A level float hangs in the rear left corner of a heated PVDF etch bath. This part is the fixed seat for the float's removable bracket.

Datum: the tank's inside corner; a is measured from the left wall, b forward from the rear weir.
- Float axis at a = 20, b = 22. The float is 24 mm in diameter and must come up through the seat together with its bracket.
- The bracket is 6 mm thick, lies on top, and is held by two M4 × 16 screws at (9, 46) and (43, 10).
- Wafer carriers are lowered past it and need everything beyond b = 71.
- Buffered hydrofluoric acid up to 85 °C stands at this level.
- The load is only the float switch and a hand's pull on it.
- 80 a year.

Hot acid and a permanent place in the tank call for PVDF, welded to both walls. I cut a triangular corner piece: 70 mm along the left wall and 64 mm along the weir, with 4 mm flats in place of sharp tips. The sloping side leaves the tank open for the carrier, and two welded edges at right angles make the seat stiff.

The bore is 26 mm, 1 mm clear all round the float. At least 7 mm of material remains round it. A thickness of 10 mm takes exactly what the 16 mm screws have left below a 6 mm bracket, so the M4 threads go right through and the screws end flush.

Outline, bore and holes are routed from sheet in one set-up, then the two holes are tapped.

CAD program (build123d, mm):

```python
"""Float gusset. Welded into the tank's corner; the float comes out through it with its bracket.

The solid's origin is the front end of its edge on the left wall, at the underside: x = a, y = 70 - b (to the rear), z up.
"""

from build123d import *

WALL = 10
WEIR_T = 6
TANK_X = 102
TANK_Y = (-132, 82)
FLOAT = (-82, 60)
SHELF_Z = (852, 808)
FLOAT_BRACKET = ((-TANK_X, -38), (12, TANK_Y[1]), (SHELF_Z[0], SHELF_Z[0] + WEIR_T))
FLOAT_SCREWS = [(-93, 36), (-59, 72)]
FLOAT_D = 24
SUB = Mode.SUBTRACT


def size(ends):
    return ends[1] - ends[0]


def across(room):
    """The axis along which a board is thin."""
    return min((2, 1, 0), key=lambda k: size(room[k]))


def extent(room):
    return [ends for k, ends in enumerate(room) if k != across(room)]


def datum(room):
    """A sketch plane that takes places in the bath, from the middle of its opening, and leaves the board lying flat, its corner at the origin."""
    u, v = extent(room)
    return Plane(origin=(-u[0], -v[0], 0))


def outline(*points, mode=Mode.ADD):
    turning = sum(a[0] * b[1] - a[1] * b[0] for a, b in zip(points, points[1:] + points[:1]))
    Polygon(*(points if turning > 0 else points[::-1]), align=None, mode=mode)


def holes(d, points):
    with Locations(*points):
        Circle(d / 2, mode=SUB)


bore = FLOAT_D + 2
screw_hole = 4
high = WALL

(left, right), (front, back) = extent(FLOAT_BRACKET)
with BuildPart() as part:
    with BuildSketch(datum(FLOAT_BRACKET)):
        outline((left, front), (left + 4, front), (right, back - 4), (right, back), (left, back))
        holes(bore, [FLOAT])
        holes(screw_hole, FLOAT_SCREWS)
    extrude(amount=high)

result = part.part
```
